- Closes a cable terminal box on the outside of a fire monitor; opened in the workshop to reach the plugs inside.
- The box measures 84 x 44 mm, with 4 mm corner radii.
- Measured from its centre, M3 threads stand at x = ±38, y = ±18, in posts that set the height. They are 7 mm deep, and the screws are 8 mm long.
- Between the posts a soft foam seal pushes up along the whole rim.
- Rain, spray and road dirt.
- Quantity: 600 a year.

Because the posts set the height, the cover can be a flat plate with no rim or fold. It takes the box's outline, 84 x 44 mm with 4 mm corners, so that no edge stands out to catch a cable.

The load is the foam's push between screws 76 mm apart. Sheet of 2 mm stays flat enough to keep the foam squeezed; 1 mm would bend eight times as far. It also leaves 6 mm of the 8 mm screws in the 7 mm threads. The four holes are 3.4 mm, which gives the M3 screws 0.4 mm to find their threads.

5052 stands the weather well, and powder coating covers the cut edges. Laser cutting makes outline and holes in one pass, with no tool to pay for.

CAD program (build123d, mm):

```python
"""Terminal lid."""

from build123d import *

BOX_L = 84
BOX_W = 44
BOX_LID_HOLES = [(x, y) for x in (-38, 38) for y in (-18, 18)]
BOX_LID_T = 2
Z = Vector(0, 0, 1)
CUT = Mode.SUBTRACT


def at(origin, way=Z, across=None):
    """A place whose z axis points along way."""
    return Location(Plane(origin=origin, x_dir=across, z_dir=way))


def panel(length, width, corner, plane=Plane.XY):
    with BuildSketch(plane) as sketch:
        RectangleRounded(length, width, corner)
    return sketch.sketch


def rod(d, start, way, length, mode=Mode.ADD, end_d=None):
    with Locations(at(start, way)):
        if end_d is None:
            Cylinder(d / 2, length, align=(Align.CENTER, Align.CENTER, Align.MIN), mode=mode)
        else:
            Cone(d / 2, end_d / 2, length, align=(Align.CENTER, Align.CENTER, Align.MIN), mode=mode)


def bore(d, start, way, depth):
    rod(d, start, way, depth, CUT)


with BuildPart() as lid:
    extrude(panel(BOX_L, BOX_W, 4), BOX_LID_T)
    for place in BOX_LID_HOLES:
        bore(3.4, place, Z, BOX_LID_T)

result = lid.part
```
